Gloved staff open two doors and one lid of a laboratory cabinet by the same pull handle, three a machine and 600 a year. It stands on 1.5 mm sheet, reached from behind through two holes 110 mm apart. On the doors the line of the holes lies 9 from the edge, and a trim frame begins 20 from that edge; the handle may stand out by 30 at most. The hardest regular pull is about 20 N, against a magnetic catch. Alcohol and xylene get on it every day.

Solvent on the hands rules out a painted or plastic grip, so I cut the handle from 8 mm 304 plate by laser and polish it. A bent rod would need a bending tool; here the laser cuts the shape, and the plate's own legs are tapped M4, 8 mm deep, at 110 mm centres. The handle is 118 long and 24 high. Its opening, 102 x 18, takes four gloved fingers. That leaves a bar 6 mm deep and 8 wide. With 20 N in the middle, 20 × 110 / 4 = 550 N mm over 46 mm³, with the edges rounded, gives 12 MPa, so the section is set by feel and not by strength. At 8 mm thick it stands between 5 and 13 mm from the door's edge, clear of the trim. The bar's corners have a 3 mm radius, but only in the outline that the laser cuts. The laser leaves the long edges, where the fingers pull, square, and so they can tear a glove that is wet with xylene: before polishing, they are rounded to 1 mm along the bar and both legs.

The part in CadQuery (millimetres):

```python
"""Handle."""

from math import radians, tan
import cadquery as cq

SIDES = (-1, 1)

M4_D, M4_PITCH, M4_DRILL = 4, 0.7, 3.3
HANDLE_L = 118
HANDLE_H = 24
HANDLE_T = 8
HANDLE_EDGE = 1  # spares the gloves; rounded before polishing
HANDLE_HOLE = (HANDLE_L - HANDLE_T) / 2


def tapped(d, pitch, drill, length):
    """A tapped hole going up from the origin: full thread for length, then the drill's run-out and point."""
    r, depth = drill / 2, length + 3 * pitch
    point = r * tan(radians(31))
    return (
        cq.Workplane("XZ")
        .polyline([(0, 0), (d / 2, 0), (d / 2, length), (r, length), (r, depth), (0, depth + point)])
        .close()
        .revolve(360, (0, 0, 0), (0, 1, 0))
    )


end, inner, under = HANDLE_L / 2, HANDLE_L / 2 - HANDLE_T, HANDLE_H - HANDLE_T + 2
handle = (
    cq.Workplane("XZ")
    .polyline([(-end, 0), (-inner, 0), (-inner, under), (inner, under), (inner, 0), (end, 0), (end, HANDLE_H), (-end, HANDLE_H)])
    .close()
    .extrude(HANDLE_T / 2, both=True)
    .edges("|Y and (not <Z)")
    .fillet(3)
)
# the long edges of bar and legs; the feet stay square against the sheet
handle = handle.faces("|Y").edges("not <Z").fillet(HANDLE_EDGE)

hole = tapped(M4_D, M4_PITCH, M4_DRILL, 8)
for side in SIDES:
    handle = handle.cut(hole.translate((side * HANDLE_HOLE, 0, 0)))

result = handle
```
